Six hydraulic hoses run along the side of a demolition arm and are gripped at two places by a rubber block in two halves, 96 mm wide across the hoses, 46 mm high and 20 mm long. One half is bonded on the plate, the other inside the part that holds it. We need the part that presses this block onto the arm's side plate, where two M8 threads lie 126 mm apart, centred on the block. One of the two places passes through a slot in the machine's body, so nothing there may stand more than 53 mm off the plate; the hoses jerk with pressure pulses, the place is wet and dusty, and the year's need is 120.

A hat-shaped strap in one piece does the job: a crown over the rubber, two uprights and two feet. It is laser-cut from 3 mm S235 and bent with 3 mm inside radii. The inside is 96 × 46 mm, so when the feet seat on the plate the rubber is held at its set height and the screws can't crush the hoses further.

The crown's outside is 49 mm off the plate, which leaves 4 mm in the slot. The strap is 20 mm wide, as long as the rubber. It needs no lips at its edges, because the bond keeps the rubber from creeping out along the hoses.

Each foot is 24 mm long with a 9 mm hole in its middle. That keeps the M8 head clear of the bend. The hole's edge is only 4.5 mm from the bend, so it is drilled after bending and stays round. Powder coating protects it from the wet.

The part in OpenSCAD (millimetres):

```openscad
// Hose clamp.

$fn = 96;

CLEAR_M8 = 9;  // ISO 273
CLAMP_INSIDE = 96;
CLAMP_OUT = 46;
CLAMP_W = 20;
CLAMP_FOOT = 24;
SKIN = 3;
SKIN_R = 3;
eps = 0.01;

inside = CLAMP_INSIDE;
height = CLAMP_OUT;
foot = CLAMP_FOOT;
width = CLAMP_W;
hole = CLEAR_M8;

end = inside / 2 + SKIN + foot;

// The area below one skin of the strap, t out from its inside face.
module below(t, top_r, foot_r) {
    offset(r = top_r) offset(delta = -top_r)
        offset(r = -foot_r) offset(delta = foot_r)
            union() {
                translate([-inside / 2 - t, -foot])
                    square([inside + 2 * t, foot + height + t]);
                translate([-end - foot, -foot])
                    square([2 * (end + foot), foot + t]);
            }
}

// The section of the bent plate: its bends have SKIN_R inside and SKIN_R + SKIN outside.
module bent() {
    intersection() {
        difference() {
            below(SKIN, SKIN_R + SKIN, SKIN_R);
            below(0, SKIN_R, SKIN_R + SKIN);
        }
        translate([-end, -SKIN])
            square([2 * end, height + 3 * SKIN]);
    }
}

module bore(x, d) {
    translate([x, 0, -eps])
        cylinder(d = d, h = SKIN + 2 * eps);
}

difference() {
    rotate([90, 0, 0])
        linear_extrude(height = width, center = true)
            bent();
    for (side = [-1, 1])
        bore(side * (end - foot / 2), hole);
}
```
